Behind the ankle of a walking robot, an upright plate carries the servo's drive to the foot. It must come off the servo's spline to the rear, so it cannot be glued to the sole. This part joins it to the sole. Datum: the sole's upper face under the middle of the ankle axis, x outboard, y to the rear, in mm.

- The upright is 3 thick, from y = 18 to 21. Its lower edge has notches 8.2 wide and 2.5 high at x = −3 and 13. This joint is glued.
- The sole has holes for 2 mm bolts at (−1, 27.5) and (11, 27.5), and ends at y = 32. The nuts go on top, turned with a socket.
- The servo's horn lies behind the upright, more than 5 above the sole.
- A blocked ankle twists the joint with 0.16 N·m about y.
- Two per robot: 100 a year.

To make the upright removable, I glue it to a small foot plate and bolt that plate down. Two nuts and the servo's centre screw then free the drive.

The twist tries to lift one side of the plate about its opposite edge. From either edge the bolts stand 6 and 18 mm away, so the farther one pulls with 160 × 18 / (6² + 18²) = 8 N. That is why the plate is 24 mm wide, well past both bolts.

Two fingers, 8 mm wide and 3 mm long, run through the upright's full thickness and give the glue both faces and edges to hold. The plate is 2.5 mm card, which fills the notches' height and stays below the horn.

The bolt holes are 2.2 mm and stand 6.5 mm behind the upright, which leaves room for the socket. The plate ends at y = 31, 1 mm inside the sole, with its rear corners rounded to 5 mm. It is laser-cut.

The part in CadQuery (millimetres):

```python
"""Heel."""

import cadquery as cq

T = 2.5  # panels
PLY = 1.5  # each ply of the upright and of the servo's frame
CLEAR = 2.2
SPLINE_TOP = 11
LEG_D = 34
FRAME_PLIES = 3
ANKLE_SERVO_Y = LEG_D / 2 - T - FRAME_PLIES * PLY
UPRIGHT_PLIES = 2
HEEL_L = 10
HEEL_Y = ANKLE_SERVO_Y + SPLINE_TOP  # the rear upright's back, where the horn lies
UPRIGHT_Y = HEEL_Y - UPRIGHT_PLIES * PLY
UPRIGHT_TAB = 8
UPRIGHT_TABS = (-3, 13)
HEEL_SCREWS = [(x, HEEL_Y + 6.5) for x in (-1, 11)]  # with room for a socket
FOOTED = (True, False)

result = (
    cq.Workplane("XY")
    .moveTo(sum(UPRIGHT_TABS) / 2, HEEL_Y)
    .rect(UPRIGHT_TABS[1] - UPRIGHT_TABS[0] + UPRIGHT_TAB, HEEL_L, centered=FOOTED)
    .extrude(T)
    .edges("|Z and >Y")
    .fillet(HEEL_L / 2)
    .pushPoints([(x, UPRIGHT_Y) for x in UPRIGHT_TABS])
    .rect(UPRIGHT_TAB, UPRIGHT_PLIES * PLY, centered=FOOTED)
    .extrude(T)
    .pushPoints(HEEL_SCREWS)
    .circle(CLEAR / 2)
    .cutThruAll()
)
```
